- Carries the rotor, brake hub and encoder of a 400 W servo motor and drives a clamp coupling.
- Positions in mm behind the flange face; minus is in front.
- Coupling: 14 h6, ending at -30.
- Slinger: 13.96 bore, -2 to -1.
- Front bearing 6202: 15 bore, -1 to 10.
- Two rotor cores: 16 bore, 18.15 to 57.15, pressed on from behind.
- Brake hub: 12 bore, 68.5 to 77, with a 4 x 4 x 8 key and a DIN 471 circlip behind it.
- Brake magnet: 13 bore, 82.3 to 106.
- Rear bearing 6000: 10 bore, 106.5 to 114.5.
- Encoder hub: 8 bore, seated on the end face at 122.5 by an M3 screw; its disc can shift 0.02 for centring.
- Loads: 245 N radial at -25, 74 N axial either way, 3.8 N m; the brake holds 1.8 N m.
- 3,000 rpm rated, 6,000 rpm at most, 15,000 hours, up to 105 °C.
- 20,000 a year.

The coupling fixes the front at 14 mm, and that is strong enough. At the shoulder, 24 mm from the radial load, bending is 32 x 245 x 24 / (π x 14³) = 22 MPa, and 3.8 N m adds 7 MPa of shear. C45 carries this easily. The shaft is turned from both ends, its keyway milled, then hardened, tempered and ground on every seat.

- **Collar:** 19 across, from 10 to 18.15. It sets both the front bearing and the first core.
- **Steps:** diameters fall from the collar to each end, so bearings and hubs slide freely up to their seats.
- **Core seat:** 16.03, a 0.03 press fit. Bearing seats are 0.005 over their bores.
- **Hub seat:** 11.98, between a shoulder and the circlip groove. The keyway is 2.5 deep.
- **Neck:** 11.9, which clears the brake magnet by 0.55 a side.
- **Tail:** 7.98, ground true with the bearing seats, because the disc can shift only 0.02. Its end has a centre and an M3 thread 6 deep.

CAD program (build123d, mm):

```python
"""Shaft."""

import math
from build123d import *

SHAFT_D, SHAFT_OUT = 14, 30
RECESS_AT = -1
CHAMFER = 0.3
PRESS = 0.03
SLIP = 0.02
PITCH = {2: 0.4, 3: 0.5}  # ISO metric coarse
TAIL_THREAD = 6
FRONT_BEARING, REAR_BEARING = (15, 21.4, 22, 35, 11), (10, 15.1, 15.7, 26, 8)
FRONT_BEARING_AT = RECESS_AT
REAR_BEARING_AT = 106.5
BEARING_FIT = 0.005
CLIP_AT = FRONT_BEARING_AT + FRONT_BEARING[4]
WAVE_AT = REAR_BEARING_AT + REAR_BEARING[4]
STACK_AT = 18.9
STACK_L = 37.5
MIDDLE_AT = STACK_AT + STACK_L / 2
ROW_L = 19.5
CORE_BORE = 16
ROTOR_AT = MIDDLE_AT - ROW_L
COLLAR_D, WAIST_D, NECK_D, TAIL_D, TAIL_AT, CENTRE_D = 19, 15, 11.9, 8, 122.5, 4.2
CENTRE_DEPTH = CENTRE_D / 2 / math.tan(math.radians(30))
HUB_AT = 68.5
HUB_L = 8.5
HUB_BORE = 12
HUB_CLIP_AT, HUB_CLIP_GROOVE, HUB_CLIP_SLOT = HUB_AT + HUB_L, 11.5, 1.1  # DIN 471
KEY_W = 4
KEY_L = 8
KEY_SUNK = 2.5


def turned(profile):
    """A solid of revolution from corners (r, z), or (r, z, fillet)."""
    with BuildPart() as part:
        with BuildSketch(Plane.XZ) as section:
            Polygon(*[p[:2] for p in profile], align=None)
            for r, z, radius in (p for p in profile if len(p) == 3):
                fillet(section.vertices().sort_by_distance((r, z))[0], radius)
        revolve(axis=Axis.Z)
    return part.part


def closed(profile, r=0):
    """The solid between an open profile and the radius r."""
    return turned([(r, profile[0][1]), *profile, (r, profile[-1][1])])


def tube(outside, inside, length, z=0):
    return closed([(outside / 2, z), (outside / 2, z + length)], inside / 2)


def tapped(d, depth, spare=2):
    """The room of a blind thread, with its tap drill some spare pitches deeper, from z = 0 downward."""
    core = (d - PITCH[d]) / 2
    return closed([(d / 2, 0), (d / 2, -depth), (core, -depth), (core, -depth - spare * PITCH[d])])


def journal(d, end, shoulder, edge=CHAMFER):
    """The outline of a shaft step with a chamfered end."""
    return [(d / 2 - edge, end), (d / 2, end + math.copysign(edge, shoulder - end)), (d / 2, shoulder)]


def top_plane(x, up, z):
    return Plane((x, up, z), x_dir=(1, 0, 0), z_dir=(0, 1, 0))


FRONT_STEPS = [(SHAFT_D, -SHAFT_OUT, FRONT_BEARING_AT), (FRONT_BEARING[0] + BEARING_FIT, FRONT_BEARING_AT, CLIP_AT)]
REAR_STEPS = [(TAIL_D - SLIP, TAIL_AT, WAVE_AT), (REAR_BEARING[0] + BEARING_FIT, WAVE_AT, REAR_BEARING_AT),
              (NECK_D, REAR_BEARING_AT, HUB_CLIP_AT + 3.5, 0.1), (HUB_BORE - SLIP, HUB_CLIP_AT + 2.5, HUB_AT),
              (WAIST_D, HUB_AT, MIDDLE_AT + ROW_L + 1), (CORE_BORE + PRESS, MIDDLE_AT + ROW_L + 1, ROTOR_AT)]


def shaft_outline(steps):
    outline = []
    for step in steps:
        corners = journal(*step)
        outline += corners[1:] if outline and corners[0][0] < outline[-1][0] else corners  # a low step is one cone
    return outline


with BuildPart() as shaft:
    add(closed([*shaft_outline(FRONT_STEPS), (COLLAR_D / 2, CLIP_AT), (COLLAR_D / 2, ROTOR_AT), *shaft_outline(REAR_STEPS)[::-1]]))
    add(tube(WAIST_D, HUB_CLIP_GROOVE, HUB_CLIP_SLOT, HUB_CLIP_AT), mode=Mode.SUBTRACT)
    with BuildSketch(top_plane(0, HUB_BORE / 2 - KEY_SUNK, HUB_AT + HUB_L / 2)):
        SlotOverall(KEY_L, KEY_W, rotation=90)
    extrude(amount=KEY_W, mode=Mode.SUBTRACT)
    with Locations((0, 0, TAIL_AT)):
        add([tapped(3, TAIL_THREAD), turned([(0, 0), (CENTRE_D / 2, 0), (0, -CENTRE_DEPTH)])], mode=Mode.SUBTRACT)

result = shaft.part
```
